Under each guide rail of a long machine bed lies a seat that fixes the rail's height and line. This piece serves half a bed section, a run of 1,575 mm; the sections' ground end faces must meet without the seats touching. The rail is 45 mm wide and takes M12 screws every 105 mm, with the pitch unbroken from seat to seat. Carriages 86 mm wide pass 9.5 mm above the seat and press with up to about 20 kN each. The bed section is welded, and the rail must lie straight after that. Yearly need: 128.

A seat finished before welding would warp with the frame. So the pad is a sawn S355 flat bar, welded on with stock to spare; seat, shoulder and threads are made on the stress-relieved section.

The bar is 80 mm wide. A shoulder 17.5 mm wide and 5.5 mm high runs along one side, and the rail is pushed against it, so its line comes from the grinder and not from the screws. The carriage passes 4 mm above the shoulder. A groove 4.5 mm wide and 0.5 mm deep at its foot lets the wheel run out, and the rail's corner lies free.

Under the seat 19.5 mm remain, over one and a half diameters of M12 thread. Fifteen holes at 105 mm fill the run, half a pitch from each end of it. The bar is 1,571 mm long, 2 mm short at both ends, so only the sections' end faces touch.

CAD program (build123d, mm):

```python
"""X rail pad."""

from types import SimpleNamespace as Sizes
from build123d import *

GRIND = 0.5
SHOULDER, WHEEL_RELIEF, END_RELIEF = 5 + GRIND, (4, 0.5), 2  # a guide's reference edge over its seat, and the groove at its foot; how far plates and pads end short of a joint
RAIL45 = Sizes(w=45, h=38, waist=33, pitch=105, screw=12, sink=17, top=60, gap=9.5, block_w=120, body=86, flange=22, block_l=171, steel_l=129, holes=(80, 100), hole=12)
PAD_W, PAD_T = 80, 25 - SHOULDER
SECTION = 3150
UP = (Align.CENTER, Align.CENTER, Align.MIN)
ADD, CUT = Mode.ADD, Mode.SUBTRACT


def row(pitch, count):
    return [pitch * (k - (count - 1) / 2) for k in range(count)]


def grid(dx, dy, nx=2, ny=2, at=(0, 0)):
    return [(at[0] + x, at[1] + y) for x in row(dx, nx) for y in row(dy, ny)]


def spots(points, z=0):
    return [Pos(x, y, z) for x, y in points]


def bore(places, d, depth):
    """Holes that go down from each place."""
    with Locations(*places):
        Cylinder(d / 2, depth, align=(Align.CENTER, Align.CENTER, Align.MAX), mode=CUT)


def block(w, depth, z0, z1, mode=ADD, at=(0, 0)):
    with Locations((*at, z0)):
        Box(w, depth, z1 - z0, align=UP, mode=mode)


def rail_holes(rail, length):
    return grid(rail.pitch, 0, round(length / rail.pitch), 1)


def guide_seat(length, w, t, guide_w):
    """A bar whose seat and reference shoulder are finished in one setting of its weldment."""
    groove = WHEEL_RELIEF[0] + GRIND
    with BuildPart() as bar:
        block(length, w, 0, t + SHOULDER)
        block(length, w, t, t + SHOULDER, CUT, (0, (guide_w - w) / 2))
        block(length, groove, t - WHEEL_RELIEF[1], t, CUT, (0, (guide_w - groove) / 2))
    return bar.part


rail = RAIL45
run = SECTION
w = PAD_W
t = PAD_T

length = run / 2 - 2 * END_RELIEF
with BuildPart() as bar:
    add(guide_seat(length, w, t, rail.w))
    bore(spots(rail_holes(rail, length), t), rail.screw, t)

result = bar.part
```
